Inside each leg of a positioner, this slider joins a ball nut to the head's bearing and rides on a linear guide; 600 a year, carrying 600 N along the screw and 0.1 N m about it. From the nut's shoulder on the screw axis, z up and x toward the motor, the nut's 12 mm body lies below and its M10 × 1 thread runs 6 mm up; the screw's end, 7 mm across, reaches z = 36, and a bearing of 10 mm bore, 7 mm wide, sits at z = 51.5. The guide's face is at x = −14 behind a 0.5 mm shim, with M3 threads at y = ±7.5, z = 28.5; circuit boards at y = ±10.4 fill x above −4.5 up to z = 32.8 and all x up to z = 16.6, and the +y one senses a 3 × 3 mm magnet at x = 8.2, z = 3 and a 15 × 3 × 2 mm bar at x = −1, z = 10.5.

Boards on both sides leave a narrow lane, so the lower part is a stem 14 mm wide, 3.4 mm clear of each. Beside them, only a 5 mm flange at the back widens to 22 mm for the guide's screws, and it passes behind the boards' edges.

The nut enters a 12 mm pilot 2 mm deep, which centres it, and then the M10 thread. Above, a 7.4 mm bore runs to z = 37, 1 mm past the screw's end. On top a 10 mm spigot carries the bearing. It ends 0.3 mm below the bearing's top, so that a washer on its M4 thread clamps the ring.

Walls are thin: 1 mm beside the pilot, and 0.7 mm where the body narrows to 8.8 mm for the M3 heads. Stainless 303 bears that better than aluminium and mills well. It is also practically non-magnetic, so it does not draw the field from the two magnets in their shallow seats.

The carriage is milled from both faces, both ends and one side. The spigot is ground for the bearing's fit.

The model, in build123d:

```python
"""Carriage. z = 0 is the leg's lower joint; the nut's shoulder is at z = 63, so heights here are 63 more than those measured from it."""

from build123d import *

CORE = {2: 1.6, 2.5: 2.05, 3: 2.5, 4: 3.3, 6: 5, 8: 6.8}
CLEAR = {2: 2.4, 2.5: 2.9, 3: 3.4, 4: 4.5, 6: 6.6}
LEAD_IN = 0.3
FINE_PITCH = 1  # of the ball nut's M10 thread
STROKE = (-12.5, 13.5)  # to the stops; the platform's rated travel takes -10.9 to 11.8
THRUST_BEARING = (4, 12, 4)
THRUST_Z = 18.5
RAIL_SEAT = -24
GUIDE_H = 10
GUIDE_SCREWS = 15
GUIDE_Z = 91.5
SHIM_T = 0.5
PULLEY_L = 11
PULLEY_Z = THRUST_Z + 2 * THRUST_BEARING[2]
STOP_WASHER = (4.1, 10, 1)
NUT_D = 12
NUT_L = 12
NUT_THREAD = 10
NUT_PILOT = 2
SCREW_SHOULDER = PULLEY_Z + PULLEY_L + STOP_WASHER[2]
NUT_Z = SCREW_SHOULDER - STROKE[0] + NUT_L
CARRIAGE_BACK, CARRIAGE_FRONT = RAIL_SEAT + GUIDE_H + SHIM_T, 11
CARRIAGE_Z, CARRIAGE_W, CARRIAGE_STEM_W = (NUT_Z - NUT_PILOT, 108.5), 22, 14
CARRIAGE_FLANGE_X, CARRIAGE_FLARE_Z, CARRIAGE_FLARE_R, CARRIAGE_R = -8.5, (80, 87), 7, 3.2  # the guide's screw heads pass 1 behind the boards' edges
CARRIAGE_WAIST, CARRIAGE_WAIST_Z = 8.8, (87.5, 96.5)
CARRIAGE_BORE_D, CARRIAGE_BORE_END, CARRIAGE_TAP, CARRIAGE_DRILL = 7.4, 100, 7.6, 9.5
MAGNET_SEAT = (3.1, 2)
MAGNET_AT = (8.2, 66)
BAR_MAGNET, BAR_SEAT, BAR_AT = (15, 3, 2), (3.1, 1), (-1, 73.5)  # south pole outward
SWIVEL_BEARING, SWIVEL_Z, SHOULDER_D = (10, 19, 7), 114.5, 12.5
SPIGOT_END, SPIGOT_BLIND = SWIVEL_Z + SWIVEL_BEARING[2] - 0.3, (7.5, 9.5)
UP = (Align.CENTER, Align.CENTER, Align.MIN)
DOWN = (Align.CENTER, Align.CENTER, Align.MAX)


def under(z=0):
    """The face at height z that looks down; x stays x."""
    return Plane((0, 0, z), x_dir=(1, 0, 0), z_dir=(0, 0, -1))


def lead_in(d, size=LEAD_IN):
    Cone(d / 2 - 0.4, d / 2 + size, size + 0.4, align=DOWN, mode=Mode.SUBTRACT)


def bore(d, depth):
    Cylinder(d / 2, depth, align=DOWN, mode=Mode.SUBTRACT)


def tapped(d, thread, drilled):
    bore(d, thread)
    bore(CORE[d], drilled)


def flank(side, y):
    """The strut's side at distance y from its middle; on both sides x is x and y is the strut's z, up to the sign."""
    return Plane((0, side * y, 0), x_dir=(1, 0, 0), z_dir=(0, side, 0))


def carriage_outline():
    half = [(CARRIAGE_STEM_W / 2, CARRIAGE_Z[0]), (CARRIAGE_STEM_W / 2, CARRIAGE_FLARE_Z[0]), (CARRIAGE_W / 2, CARRIAGE_FLARE_Z[1]), (CARRIAGE_W / 2, CARRIAGE_Z[1])]
    with BuildSketch(mode=Mode.PRIVATE) as outline:
        Polygon(*half, *[(-y, z) for y, z in half[::-1]], align=None)
        fillet(outline.vertices().group_by(Axis.Y)[1], CARRIAGE_FLARE_R)
    return outline.sketch


low, high = CARRIAGE_WAIST_Z
with BuildPart() as carriage:
    extrude(Plane.YZ.offset(CARRIAGE_BACK) * carriage_outline(), amount=CARRIAGE_FRONT - CARRIAGE_BACK)
    with BuildSketch(Plane.YZ.offset(CARRIAGE_FLANGE_X)):  # room for the boards and the guide's screws
        with Locations([(side * (CARRIAGE_STEM_W + CARRIAGE_W) / 2, GUIDE_Z) for side in (1, -1)]):
            Rectangle(CARRIAGE_W, GUIDE_Z - CARRIAGE_Z[0], align=(Align.CENTER, Align.MAX))
        with Locations([(side * (CARRIAGE_WAIST + CARRIAGE_W) / 2, (low + high) / 2) for side in (1, -1)]):
            RectangleRounded(CARRIAGE_W, high - low, CARRIAGE_R)
    extrude(amount=CARRIAGE_FRONT - CARRIAGE_FLANGE_X, mode=Mode.SUBTRACT)
    with Locations(Plane.YZ.offset(CARRIAGE_FLANGE_X)):
        with Locations((GUIDE_SCREWS / 2, GUIDE_Z), (-GUIDE_SCREWS / 2, GUIDE_Z)):
            bore(CLEAR[3], CARRIAGE_FLANGE_X - CARRIAGE_BACK)
    with Locations((0, 0, CARRIAGE_Z[1])):  # spigot for the swivel bearing
        Cylinder(SHOULDER_D / 2, SWIVEL_Z - CARRIAGE_Z[1], align=UP)
        Cylinder(SWIVEL_BEARING[0] / 2, SPIGOT_END - CARRIAGE_Z[1], align=UP)
    chamfer(carriage.edges().sort_by(Axis.Z)[-1], LEAD_IN)
    with Locations((0, 0, SPIGOT_END)):
        tapped(4, *SPIGOT_BLIND)
    with Locations(under(CARRIAGE_Z[0])):  # H7 pilot for the ball nut's body
        bore(NUT_D, NUT_PILOT)
        lead_in(NUT_D)
    with Locations(under(NUT_Z)):  # takes the nut's thread and the screw's end
        bore(NUT_THREAD, CARRIAGE_TAP)
        bore(NUT_THREAD - FINE_PITCH, CARRIAGE_DRILL)
        bore(CARRIAGE_BORE_D, CARRIAGE_BORE_END - NUT_Z)
    with Locations(flank(1, CARRIAGE_STEM_W / 2)):
        with Locations((MAGNET_AT[0], -MAGNET_AT[1])):
            bore(*MAGNET_SEAT)
    with BuildSketch(flank(1, CARRIAGE_STEM_W / 2)):
        with Locations((BAR_AT[0], -BAR_AT[1])):
            SlotCenterToCenter(BAR_MAGNET[0], BAR_SEAT[0], rotation=90)
    extrude(amount=-BAR_SEAT[1], mode=Mode.SUBTRACT)

result = carriage.part
```
